- The sprung catch on top of a keystone jack. It holds the jack in a panel and lets it out under one finger, with 20 N at most.
- Datum: middle of the jack's face; y rearward, z up, mm.
- Panel: sheet 1.6 thick with its front at y 8.2; the hole's upper edge is at z 11.25. The latch should keep light pressure on that edge, for the screen contact under the jack.
- Housing top: z 8.05, rising to 8.5 behind y 12.2.
- Housing rails: inner faces at x ±5.0 from y 16.5, ends at y 22.5. Grooves cut into these faces, 11.2 across the pair and 1.05 high, start at z 8.5 and run rearward from y 19.8. A notch 4.2 wide lies below, y 21.3 to 22.5.
- A terminal block later closes the notch at y 22.55. The upper shell's roof starts at y 23.8.
- Plastic to V-0, -10 to 60 °C.
- Needed: 500,000 a year.

To leave the hole, the barb has to drop from z 12.85 to 11.25, which is 1.6 mm. The root rocks for 0.24 mm of this, as worked out below, and the arm bends for the other 1.36 mm. The free arm is 11.8 mm long from root to catch face. Zinc yields at about 0.3% strain and would stay bent, so I mould the latch in V-0 polycarbonate.

An arm 9.5 mm wide and 1.3 mm thick strains 1.5 x 1.3 x 1.36 / 11.8² = 1.9% and needs about 10 N at the barb, half the limit; pressed nearer its root, it takes more. Its top stands at z 11.8, so the hole's edge presses it down by 0.55 mm. The runners have 0.05 mm of play in height over 2.5 mm of length, so the root can rock and give way by 0.05 / 2.5 x 11.8 = 0.24 mm at the edge. This leaves 0.31 mm of bend, about 2.3 N. With the top 0.25 mm lower, only 0.06 mm would be left, about 0.5 N, and a hole 0.1 mm higher would lose it. If the runners happen to fit without play, the arm bends by the whole 1.6 mm on release, which strains it 2.2% and takes about 12 N. The barb is ramped in front, to ride in by itself, and scooped out.

The root slides in from behind on two runners. Wings 14.4 mm wide stop on the ends of the rails, and a 4 mm peg drops into the notch, where the terminal block shuts it in. No screw or glue is needed. A shallow pocket thins the root.

CAD program (CadQuery, mm):

```python
"""Panel latch."""

import cadquery as cq

PLAY = 0.05
PANEL_FRONT, PANEL_BACK = 8.2, 10.2
COLLAR_END = 22.5
COLLAR_TOP = 8.5
BORE = 15.0
EAR_Y = 16.5
RAIL_X = 5.0
RAIL_CREST = 18.0
LATCH_W = 9.5
LATCH_TIP = 5.1
LATCH_T = 1.3
LATCH_ROOT = 20.0
LATCH_TOP = 10.85
ARM_TOP, BARB_TOP, WING_W, WING_T = 11.8, 12.85, 14.4, 1.0  # the hole's edge presses the arm's top down by 0.55: the root rocks for 0.24, the arm bends for the rest
SCOOP_W, POCKET_W, POCKET_END, POCKET_FLOOR = 6.0, 7.2, 21.8, 10.4
RUNNER_W, RUNNER_H, PEG_W, PEG_L = 11.0, 1.0, 4.0, 1.1
BLOCK_FRONT = COLLAR_END + PLAY
WING_END = BLOCK_FRONT + WING_T


def outline(*corners):
    """A face through corners (u, v) or (u, v, radius)."""
    points = [c[:2] for c in corners]
    face = cq.Sketch().polygon(points + points[:1])
    for u, v, radius in (c for c in corners if len(c) == 3):
        face = face.vertices(cq.selectors.NearestToPointSelector((u, v, 0))).fillet(radius).reset()
    return face


under, pocket = ARM_TOP - LATCH_T, POCKET_END - EAR_Y
arm, root, rim, scoop = LATCH_W / 2, RAIL_X - 2 * PLAY, POCKET_W / 2, ARM_TOP - 0.1

# barb, arm and root
latch = (
    cq.Workplane("YZ")
    .placeSketch(outline((LATCH_TIP, under, 0.2), (PANEL_FRONT, under), (EAR_Y, LATCH_TOP - LATCH_T), (LATCH_ROOT, POCKET_FLOOR - LATCH_T, 0.3),
                         (LATCH_ROOT, COLLAR_TOP), (BLOCK_FRONT, COLLAR_TOP), (BLOCK_FRONT, LATCH_TOP), (EAR_Y, LATCH_TOP),
                         (PANEL_FRONT, ARM_TOP), (PANEL_FRONT, BARB_TOP, 0.1), (LATCH_TIP, under + 0.5, 0.2)))
    .extrude(root, both=True)
)
plan = (
    cq.Workplane("XY")
    .placeSketch(outline((-arm, LATCH_TIP, 0.3), (arm, LATCH_TIP, 0.3), (arm, EAR_Y), (root, RAIL_CREST), (root, WING_END),
                         (-root, WING_END), (-root, RAIL_CREST), (-arm, EAR_Y)))
    .extrude(BARB_TOP)
)
latch = latch.intersect(plan)

# runners
runners = (
    cq.Workplane("XY")
    .box(RUNNER_W, BLOCK_FRONT - LATCH_ROOT, RUNNER_H, centered=(True, False, False))
    .translate((0, LATCH_ROOT, COLLAR_TOP))
)

# wings, which bear on the rails' ends
wings = (
    cq.Workplane("YZ")
    .placeSketch(outline((BLOCK_FRONT, COLLAR_TOP), (WING_END, COLLAR_TOP), (WING_END, LATCH_TOP, 0.6), (BLOCK_FRONT, LATCH_TOP)))
    .extrude(WING_W / 2, both=True)
)

# peg, shut in by the terminal block
peg = (
    cq.Workplane("XY")
    .box(PEG_W, PEG_L, COLLAR_TOP - (BORE / 2 + PLAY), centered=(True, False, False))
    .translate((0, COLLAR_END - PEG_L, BORE / 2 + PLAY))
)
latch = latch.union(runners).union(wings).union(peg)

# scoop in the barb
barb_scoop = (
    cq.Workplane("YZ")
    .placeSketch(outline((LATCH_TIP, scoop), (PANEL_FRONT - 0.9, scoop, 0.3), (PANEL_FRONT - 0.7, BARB_TOP - 0.4, 0.2),
                         (PANEL_BACK, BARB_TOP - 0.4), (PANEL_BACK, BARB_TOP), (LATCH_TIP, BARB_TOP)))
    .extrude(SCOOP_W / 2, both=True)
)

# pocket in the root
root_pocket = (
    cq.Workplane(cq.Plane(origin=(0, EAR_Y, LATCH_TOP), xDir=(1, 0, 0), normal=(0, LATCH_TOP - POCKET_FLOOR, pocket)))
    .placeSketch(outline((0.2 - arm, 0), (arm - 0.2, 0), (rim, 2, 2), (rim, pocket, 0.3), (-rim, pocket, 0.3), (-rim, 2, 2)))
    .extrude(1)
)

result = latch.cut(barb_scoop).cut(root_pocket)
```
